- Fixed shaft on which the front ground roller of a mower's cutting unit turns.
- Datum: the middle of the roller.
- Two sealed ball bearings, 15 mm bore and 11 mm wide, sit in the roller's ends. Their inner rings must stop against the shaft at 318 mm each side; the rings are 21 mm across.
- Beyond them come loose spacers, then two slider plates, from 351 to 366 mm each side, with 15 mm holes. A screw in each plate grips the shaft. Nothing may stand out past the plates.
- Between the bearings the roller's bore is 30 mm.
- Load: 640 N at each bearing, in a drop on hard ground.
- Damp, with grass and sand about. 300 a year.

The shaft doesn't turn, so this is a matter of bending and of two good seats. Each bearing pushes 35 mm inside its slider's middle: 640 N x 35 mm = 22 N m. At the 15 mm diameter that is 68 MPa, so free-cutting steel is strong enough and turns quickly.

I start from 20 mm bright bar, which stays untouched over the 636 mm between the bearings. Its ends are turned down to 14.98 mm, so bearings, spacers and sliders all slide on from outside over one diameter. The 2.5 mm step stays clear of the seal, and the bar keeps 5 mm of air inside the roller. On 18 mm bar the step would be too low to stop the inner ring surely: its 0.5 mm chamfer would end the flat at 17 mm across, and the ring's own rounded corner, 0.6 to 1 mm, starts the ring's face at 16.2 to 17 mm. That would leave a contact 0.4 mm wide at best and none at worst. On 20 mm bar the same chamfer ends the flat at 19 mm, so the contact is at least 1 mm wide, still inside the 21 mm ring.

The shaft is 732 mm long and ends flush with the sliders. A 1 mm chamfer at each end leads the bearings on.

The part in CadQuery (millimetres):

```python
"""Front roller shaft."""

import cadquery as cq

SLIP = 0.02
ROLLER_SEAT = 318
SLIDER_Y = 351
SLIDER_T = 15

end = SLIDER_Y + SLIDER_T

journals = cq.Workplane("XY").cylinder(2 * end, (15 - SLIP) / 2).edges("%CIRCLE").chamfer(1)
shaft = (
    cq.Workplane("XY")
    .cylinder(2 * ROLLER_SEAT, 20 / 2)
    .edges("%CIRCLE")
    .chamfer(0.5)
    .union(journals)
)

result = shaft
```
